A small FPV camera hangs between two upright side pieces at the nose of a quadcopter. Please design that side piece; one drawing serves both sides, 20,000 a year.

Datum: craft centre, nose toward -y; heights from the lower plate's top face; sizes in mm.

- It stands between two plates, each 1.5 thick, held 15.0 apart by posts. One post, 4.0 across, stands straight behind it, centred on y -25. Both have a slot 7.5 long and 1.6 wide with round ends, centred on y -33.9. There is no room for screws into the plates, and nothing may stand proud of their outer faces.
- The camera turns on an M2 screw at y -36, height 7.05, and is held by that screw's clamping.
- The lens rim reaches 8.9 from that axis. It tilts from level to 40 degrees up, and must not be the first thing to hit a wall.

The camera weighs about 2 g. Crashes are the real load.

Slots in both plates suggest a flat piece with a tab at each end, held by the plates themselves. I rout it from phenolic laminate, nominally 1.5 mm, for the 1.6 mm slots. The sheet must be ordered at 1.4 to 1.5 mm, since ordinary sheet can run 0.1 mm or more over and the tabs then won't enter.

The tabs are 6.4 mm long, so their corners just meet the slots' round ends. They reach 0.25 mm past the centres of these 0.8 mm radii, which leaves room for a thickness of 2 x √(0.8² - 0.25²) = 1.52 mm. They stop 0.1 mm short of the plates' outer faces. The shoulders are 15.08 mm apart, 0.04 mm over the posts at each end, so screwing the plates down nips the cheek. A round cutter can't leave a sharp inner corner, so 1.6 mm reliefs at the tabs' roots let the shoulders seat.

The front edge is an arc of 9.4 mm radius, centred almost on the tilt axis. The lens rim stays just behind it from level to 40 degrees, and a flat wall meets the cheeks before the lens.

The camera screw has a 2.2 mm hole. The back edge is hollowed by 2 mm, and a 4 mm hole sits above and ahead of the pivot.

The model, in build123d:

```python
"""Camera cheek. Drawn flat: x is the craft's y, and y the height over the middle between the plates."""

from build123d import *

M2_CLEAR = 2.2
HEAD_H = 1.3
PLATE_T, ARM_T, POST_H = 1.5, 2.5, 15.0
CLAMP_Z = HEAD_H
ARM_Z = CLAMP_Z + PLATE_T
DECK = ARM_Z + ARM_T  # top of the arms, underside of the bottom plate
POST_Z = DECK + PLATE_T
TAB_Y = -33.9
TAB_L = 6.4
CHEEK_NIP = 0.04  # each shoulder stands this far over the posts' ends, so the plates clamp the cheek
CHEEK_NOSE, CHEEK_FRONT, CHEEK_BACK, CHEEK_HOLLOW = -45.4, -41.6, -28.0, 2.0
CHEEK_EYE, CHEEK_EYE_D, RELIEF_D = (-40.0, 3.8), 4.0, 1.6
CHEEK_Z = POST_Z + POST_H / 2
PIVOT_Y = -36.0
PIVOT_Z = POST_Z + 7.05

half, tab_end = POST_H / 2 + CHEEK_NIP, POST_H / 2 + PLATE_T - 0.1
with BuildPart() as cheek:
    with BuildSketch():
        with BuildLine():
            ThreePointArc((CHEEK_FRONT, half), (CHEEK_NOSE, 0), (CHEEK_FRONT, -half))
            Polyline((CHEEK_FRONT, -half), (CHEEK_BACK, -half), (CHEEK_BACK, 1.5 - half))
            ThreePointArc((CHEEK_BACK, 1.5 - half), (CHEEK_BACK - CHEEK_HOLLOW, 0), (CHEEK_BACK, half - 1.5))
            Polyline((CHEEK_BACK, half - 1.5), (CHEEK_BACK, half), (CHEEK_FRONT, half))
        make_face()
        with Locations((TAB_Y, 0)):
            RectangleRounded(TAB_L, 2 * tab_end, 0.3)
            with GridLocations(TAB_L + RELIEF_D, 2 * half, 2, 2):  # reliefs for the cutter at the tabs' roots
                Circle(RELIEF_D / 2, mode=Mode.SUBTRACT)
        with Locations(CHEEK_EYE):
            Circle(CHEEK_EYE_D / 2, mode=Mode.SUBTRACT)
        with Locations((PIVOT_Y, PIVOT_Z - CHEEK_Z)):
            Circle(M2_CLEAR / 2, mode=Mode.SUBTRACT)
    extrude(amount=PLATE_T)

result = cheek.part
```
